A drawer at the back of a robot vacuum holds dust below and 250 ml of water above. Design the water part, open at the top; a 1.6 mm lid is welded on later.

Datum: floor under the robot's centre; y rearward, z up. Room: x ±96.5, y from 58, z 39.5 to 59.4. The rear must lie flush with the robot's wall, radius 150.4 mm at z 39.5 and 149.3 at z 59.4.

The dust box below ends at z 38.5, with foam between. On each side it has a barb, y 90-98, z 25-28.4, reaching from x 93.9 to 94.9; the recess round it spans y 86-102. Below z 25 a scoop for a fingertip, y 84-104, reaches in to x 84. The user separates the two by hand.

A valve needs a 7 mm hole in the front wall at x -58, z 45.5. Inside, a pick-up hood 12 mm wide, reaching to y 70, is cemented over it to wall and floor, and needs a square corner there. At the rear, a catch 52 mm wide, front face y 133.5, moves down 3.5 mm on two springs (4.2 mm bore) at (±21.6,138.5). It must stay dry, and bare a lip for the finger. The catch's moulding gate leaves a small stub on its side at x 26, y 139.5, near the top. 60,000 a year.

The user should see the water level, so the tank is moulded in smoked clear ABS, which also welds to a lid. It fills the whole plan of the drawer. The floor is 1.6 mm thick, the front and side walls 1.5 to 1.9 mm, and those round the catch 1.8 to 2.2 mm. The rear wall grows from 1.7 mm at the rim to 2.85 mm at its foot, because its outside leans in while the hollow must widen upward; it sets the cooling time. Inside, some 13,600 mm² by 18.3 mm hold about 249 ml to the brim, a shade less than asked.

The catch works in a pocket of its own, walled off from the water, with 0.2 mm of play. Two pegs of 3.6 mm centre its springs. The rear wall is cut down to z 50 there, and its edge is the lip that the finger pulls.

A clasp hangs down each side to z 20, with a window that snaps over the barb. It is 1.7 mm thick at its root and bends by 0.75 mm over 14.5 mm, a strain near 0.9 %, which ABS stands each time the box is emptied, but only with a rounded root. The bending pulls on the inner corner at z 39.5; a sharp one would more than double the strain there, and might crack after many openings. So it has a radius of 0.5 mm, for which the 1 mm gap above the dust box has room. The clasp's free end can be lifted with a fingertip.

The model, in CadQuery:

```python
"""Water tank."""

import math
import cadquery as cq

DRAFT = 0.6  # on walls, ribs and bosses
THIN = 1.6  # ribs and small housings
CORNER = 1  # radius of the inside corners between walls
BODY_R, SKIRT_Z, LEAN = 151.5, 18, 3  # the wall's foot, and how far it leans in
SPRING_D = 5
BOX_HALF = 96
BOX_Y = 58
SPLIT_Z = 39.5
BOX_TOP = 61
BOX_CORNER = 12
TANK_TOP = BOX_TOP - THIN
CLASP_Y, CLASP_X, CLASP_Z = (86, 102), 93.9, 25
CATCH_HALF, CATCH_Y, CATCH_NOTCH_Z, CATCH_STROKE = 26, 133.5, 50, 3.5
CATCH_PLAY = 0.2
HOOK_X = 21.6
HOOK_Y = 139.5
CATCH_SPRINGS = [(HOOK_X, 138.5), (-HOOK_X, 138.5)]
GATE_GROOVE = (4, 0.7)  # width and depth of the way that the stub of the catch's gate has in the tank
VALVE_X, VALVE_Z, VALVE_D = -58, 45.5, 7
PICKUP = 12
SIDES = (1, -1)  # left, right


def wall_r(z):
    """Outside radius of the leaning wall at height z."""
    return BODY_R - (z - SKIRT_Z) * math.tan(math.radians(LEAN))


def rectangle(x0, x1, y0, y1, radius=0):
    shape = cq.Sketch().push([((x0 + x1) / 2, (y0 + y1) / 2)]).rect(abs(x1 - x0), abs(y1 - y0)).reset()
    return shape.vertices().fillet(radius).reset() if radius else shape


def drafted(sketch, z0, z1):
    """The sketch at z0, drawn up or down to z1; it narrows on the way by the draft angle."""
    return cq.Workplane("XY", origin=(0, 0, z0)).placeSketch(sketch).extrude(z1 - z0, taper=DRAFT)


def skin(z0, z1):
    """The solid cone inside the leaning wall."""
    return cq.Workplane(obj=cq.Solid.makeCone(wall_r(z0), wall_r(z1), z1 - z0, cq.Vector(0, 0, z0), cq.Vector(0, 0, 1)))


def box_form(z0, z1):
    """The container's outside, flush with the shell."""
    return drafted(rectangle(-BOX_HALF, BOX_HALF, BOX_Y, 170, BOX_CORNER), z0, z1).intersect(skin(z0 - 1, z1 + 1))


def catch_plan(grow=0):
    return (
        rectangle(-CATCH_HALF - grow, CATCH_HALF + grow, CATCH_Y - grow, 170)
        .circle(wall_r(TANK_TOP) - THIN - CATCH_PLAY + grow, mode="i")
        .reset()
        .vertices("<Y").fillet(1).reset()
        .vertices(">Y").fillet(1.2).reset()
    )


def tank_plan():
    """The room for the water at the tank's top, round the catch's pocket."""
    inset, wall = THIN + 0.1, CATCH_PLAY + 1.8
    y0, y1 = CATCH_Y - wall, 170
    return (
        rectangle(-BOX_HALF + inset, BOX_HALF - inset, BOX_Y + inset, 170)
        .circle(wall_r(TANK_TOP) - inset, mode="i")
        .reset()
        .push([(0, (y0 + y1) / 2)])
        .rect(2 * (CATCH_HALF + wall), y1 - y0, mode="s")
        .reset()
        .vertices("<Y").fillet(BOX_CORNER - inset).reset()
        .vertices(">>Y[-3]").fillet(1.5).reset()  # the rear wall's ends
        .vertices(">>Y[-2]").fillet(2).reset()
        .vertices(">Y").fillet(1.3).reset()
    )


floor = SPLIT_Z + THIN
tank = box_form(SPLIT_Z, TANK_TOP)

# The room for the water. Its floor has a fillet, but for the seat of the pick-up hood.
tank = tank.cut(drafted(tank_plan(), TANK_TOP, floor).faces("<Z").edges().fillet(CORNER))
tank = tank.cut(drafted(rectangle(VALVE_X - PICKUP / 2 - 0.4, VALVE_X + PICKUP / 2 + 0.4, BOX_Y + THIN + 0.1, BOX_Y + PICKUP), TANK_TOP, floor))

# dry pocket of the catch
tank = tank.cut(drafted(catch_plan(CATCH_PLAY), TANK_TOP + 1, floor).faces("<Z").edges().fillet(0.75))
wide, deep = GATE_GROOVE
tank = tank.cut(drafted(rectangle(CATCH_HALF - 1, CATCH_HALF + deep, HOOK_Y - wide / 2, HOOK_Y + wide / 2, 0.5), TANK_TOP, TANK_TOP - CATCH_STROKE - 2))  # clears the catch's gate
tank = tank.cut(drafted(rectangle(-CATCH_HALF + 1, CATCH_HALF - 1, CATCH_Y + 5, 160), TANK_TOP, CATCH_NOTCH_Z))  # the wall under it is the lip that a finger pulls on
tank = tank.union(
    cq.Workplane("XY", origin=(0, 0, floor))
    .pushPoints(CATCH_SPRINGS)
    .circle((SPRING_D - 1.4) / 2)
    .extrude(3, taper=DRAFT)
)

for side in SIDES:  # clasps that snap over the dust box; to empty it, a fingertip in the scoop lifts their ends
    tank = tank.union(drafted(rectangle(side * (CLASP_X + 0.1), side * (BOX_HALF - 0.3), CLASP_Y[0] + 0.1, CLASP_Y[1] - 0.1), SPLIT_Z, CLASP_Z - 5))
    root = cq.selectors.NearestToPointSelector((side * (CLASP_X + 0.1), sum(CLASP_Y) / 2, SPLIT_Z))
    tank = tank.edges(root).fillet(0.5)  # the inner root, which the bending pulls on

# windows of both clasps
tank = tank.cut(
    cq.Workplane("YZ")
    .center(sum(CLASP_Y) / 2, CLASP_Z + 3.6 / 2)
    .rect(CLASP_Y[1] - CLASP_Y[0] - 2 * 3.7, 3.6)
    .extrude(100, both=True)
)

# valve
tank = tank.cut(cq.Workplane("XZ", origin=(VALVE_X, BOX_Y, VALVE_Z)).circle(VALVE_D / 2).extrude(3, both=True))

result = tank
```
